Design the lever body that switches a magnetic lifter by hand. Measure along it from the hinge axis.

It plugs into a 16 mm blind hole in a 24 mm hub; the floor is 7 mm beyond the axis. An M6 screw enters along the hinge axis, from the side away from the lifter, into a threaded plug pressed in the lever's foot (11.03 mm diameter, 14 mm long, flush).

A 9.5 mm rod slides 8 mm inside it and ends in a thumb button at the tip. The rod carries a key, 7 mm wide and 20 mm long with round ends, which sticks out toward the lifter. The key is centred at 40 mm at rest and moves inward; the lever must stop it at both ends.

A rubber grip of 15.2 mm bore covers 120 to 210 mm. Toward the lifter, a fixed pin passes 9 mm from the lever's centre line. Design torque: 35 Nm, applied at the grip. Oily hands; 3,000 a year.

A tube suits a lever with a rod inside. This one is S355, 16 mm outside and 10 mm inside, cut to length and zinc plated. It passes the fixed pin by 1 mm, and the rod has 0.25 mm all round. The grip stretches over it by 0.8 mm. That alone can't be trusted in oily hands: as the thumb presses the button, the fingers pull the grip toward the tip, and on a smooth tube only friction would hold it. So a diamond knurl of 0.8 mm pitch lies under the grip, from 186 to 204 mm. Its crests stand at about 16.5 mm, where they stretch the rubber by 1.3 mm and bite into it. It is rolled before plating, with a plug in the bore so that the rod keeps its room. The program draws it as a plain band over the crests.

At 35 Nm the hand pushes with 212 N at 165 mm. Where the tube leaves the hub the moment is 32 Nm, which gives about 100 MPa.

The key's slot is 7.2 mm wide and 28 mm long, the key's length plus its stroke, so its round ends are the stops. It faces the lifter, on the neutral axis of the bending, and hardly weakens the tube.

The foot is turned to 15.9 mm over 20 mm to slide into the hub, and bored 11 mm for the plug. A 6.4 mm hole through one wall only admits the screw, so the lever can be clamped only the right way round.

The part in OpenSCAD (millimetres):

```openscad
// Lever.

$fn = 96;

STROKE = 8;
LEVER_D = 16;
LEVER_BORE = 10;
LEVER_FOOT = -7;  // the foot bottoms in the hub's blind hole
LEVER_TIP = 210;
FOOT_D = LEVER_D - 0.1;
FOOT_L = 20;
CLAMP_HOLE = 6.4;
PLUG_D = 11;
PLUG_L = -2 * LEVER_FOOT;
KEY_AT = 40;
KEY_L = 20;
KEY_W = 7;
KEY_PLAY = 0.2;
KNURL_FROM = 186;  // keeps the grip on in oily hands
KNURL_TO = 204;
KNURL_D = 16.5;  // over the crests: diamond knurl, pitch 0.8, rolled before plating
CHAMFER = 0.5;
EPS = 0.01;

module lever() {
    rotate_extrude()
        polygon([
            [0, LEVER_FOOT],
            [FOOT_D / 2 - CHAMFER, LEVER_FOOT],
            [FOOT_D / 2, LEVER_FOOT + CHAMFER],
            [FOOT_D / 2, LEVER_FOOT + FOOT_L],
            [LEVER_D / 2, LEVER_FOOT + FOOT_L],
            [LEVER_D / 2, LEVER_TIP - CHAMFER],
            [LEVER_D / 2 - CHAMFER, LEVER_TIP],
            [0, LEVER_TIP]
        ]);
}

module bore() {
    translate([0, 0, LEVER_FOOT - EPS])
        cylinder(h = LEVER_TIP - LEVER_FOOT + 2 * EPS, d = LEVER_BORE);
}

module plug() {
    translate([0, 0, LEVER_FOOT - EPS])
        cylinder(h = PLUG_L + EPS, d = PLUG_D);
}

module key_slot() {
    width = KEY_W + KEY_PLAY;
    travel = KEY_L + STROKE - width;

    translate([0, 0, KEY_AT - STROKE / 2])
        hull()
            for (z = [-travel / 2, travel / 2])
                translate([0, 0, z])
                    rotate([0, 90, 0])
                        cylinder(h = LEVER_D, d = width);
}

module clamp_hole() {
    rotate([0, -90, 0])
        cylinder(h = LEVER_D, d = CLAMP_HOLE);
}

// drawn as a plain band
module knurl() {
    translate([0, 0, KNURL_FROM])
        cylinder(h = KNURL_TO - KNURL_FROM, d = KNURL_D);
}

difference() {
    union() {
        lever();
        knurl();
    }
    bore();
    plug();
    key_slot();
    clamp_hole();
}
```
